When a short circuit pulls up the plunger of a breaker's trip magnet, this fixed pole piece attracts it and stops it. Below the top face of the steel yoke, taken as datum, come the yoke's hole of 5.98 mm through 1.5 mm of sheet, a plastic bobbin with the same bore down to 4.5 mm and about 5.8 mm below that, and the plunger's flat top, 5.4 mm across, at 13 mm when at rest; its stroke is 4.2 mm. A spring of 3.8 mm outside diameter stands on the plunger, must be 13 mm long at rest and pushes with up to 12 N, and a 2 mm push rod passes through its middle to a lever 3.3 mm above the datum. Supply is 400,000 a year.

The stroke fixes the lower face: 13 - 4.2 = 8.8 mm below the yoke's top. The spring needs all 13 mm, so it has to stand inside the core. I give the core a 4 mm bore whose floor is level with the yoke's top.

That floor needs metal above it, which a head 8 mm across and 1.2 high provides. The head also stops on the yoke when the core is pressed in, and so sets the magnet's gap. It stays 2.1 mm below the lever. A 2.2 mm hole lets the push rod through.

The upper 4.2 mm of the shank is 6 mm thick and knurled, to grip yoke and bobbin against the spring's 12 N. Below, it is 5.6 mm and enters the bobbin freely.

Low-carbon C10C is magnetically soft and flows well in cold heading. All outside steps narrow toward one end and the bore opens there, so nothing is undercut. Zinc plating finishes it.

The part in build123d (millimetres):

```python
"""Core."""

from build123d import *

PLUNGER_SPRING = dict(wire=0.5, outer=3.8, active_coils=12, free_length=18.2, fitted_length=13)
YOKE_T = 1.5
CORE_D = 6
CORE_L = 8.8
CORE_BORE = 4
PLUNGER_D = 5.4
PLUNGER_STROKE = 4.2
ROD_D = 2


def outline(corners, mode=Mode.ADD):
    """A polygon; a third number rounds that corner."""
    face = Face(Wire.make_polygon([corner[:2] for corner in corners]))
    for x, y, *radius in corners:
        if radius and radius[0]:
            face = face.fillet_2d(radius[0], [face.vertices().sort_by_distance((x, y))[0]])
    add(face if face.normal_at().Z > 0 else -face, mode=mode)


CORE_SEAT, CORE_FLOOR = YOKE_T + 3, PLUNGER_SPRING["fitted_length"] - PLUNGER_STROKE - CORE_L
CORE = [(ROD_D / 2 + 0.1, 1.2), (4, 1.2, 0.3), (4, 0), (CORE_D / 2, 0), (CORE_D / 2, 0.3 - CORE_SEAT), (PLUNGER_D / 2 + 0.1, -CORE_SEAT), (PLUNGER_D / 2 + 0.1, -CORE_L),
        (CORE_BORE / 2, -CORE_L), (CORE_BORE / 2, CORE_FLOOR), (ROD_D / 2 + 0.1, CORE_FLOOR)]
profile = CORE

with BuildPart() as piece:
    with BuildSketch(Plane.XZ):
        outline(profile)
    revolve(axis=Axis.Z)

result = piece.part
```
